The free end of a robot's roll joint needs a part that joins a ball bearing to a sheet-metal yoke. Forty a year.

Datum: the outer face of the bearing's flange. From there the bearing's 10 mm outside diameter runs on for 2.4 mm. The yoke's cheek, 3 mm thick, has its inner face at 4.3 mm. It has eight 2.2 mm holes on a 17 mm circle round a 9 mm window, and M2 × 6 screws come through it.

The yoke's width varies by a few tenths, and that must not load the bearing endways. The yoke is slid over the part sideways during assembly. The radial load reaches 70 N when the neighbouring servo stalls.

To keep the yoke's width from loading the bearing, the wheel slides on it. The bore is 10.02 mm on a 10 mm ring, and at 4 mm thick the wheel has 0.3 mm to float between flange and cheek. Behind its chamfer it still covers 1.8 mm of the bearing, so 70 N presses with only 3.9 MPa.

It is turned from 6061-T6 bar at 22 mm diameter, then drilled and tapped M2 right through at eight places. The screws reach 3 mm into it. On the 17 mm circle, 2.5 mm of metal stays between thread and bore, and 1.5 mm outside.

A 0.8 mm chamfer on the outer face leads the yoke on. The bearing side has a 0.3 mm chamfer.

The wheel is left bare, because an anodic coat would take up part of the 0.02 mm fit.

The model, in CadQuery:

```python
"""Idler wheel. The front end of a roll axis. It floats along its bearing, which goes in at z = 0; the outer chamfer leads the yoke on.
With the wheel against the yoke's cheek, z = 0 lies 0.3 mm from the datum on the bearing's flange, and z points to the cheek."""

import cadquery as cq

M2 = 2
EDGE_BREAK, LEAD_IN = 0.3, 0.8
BIG_HORN_D = 22
BIG_RING = 17
BEARING_D = 10
WHEEL_SEAT = BEARING_D + 0.02
WHEEL_THICK = 4


result = (
    cq.Workplane("XY")
    .circle(BIG_HORN_D / 2)
    .extrude(WHEEL_THICK)
    .faces(">Z")
    .edges()
    .chamfer(LEAD_IN)
    .faces(">Z")
    .workplane()
    .hole(WHEEL_SEAT)
    .faces("<Z")
    .edges()
    .chamfer(EDGE_BREAK)
    .faces(">Z")
    .workplane()
    .polarArray(BIG_RING / 2, 0, 360, 8)
    .hole(M2)
)
```
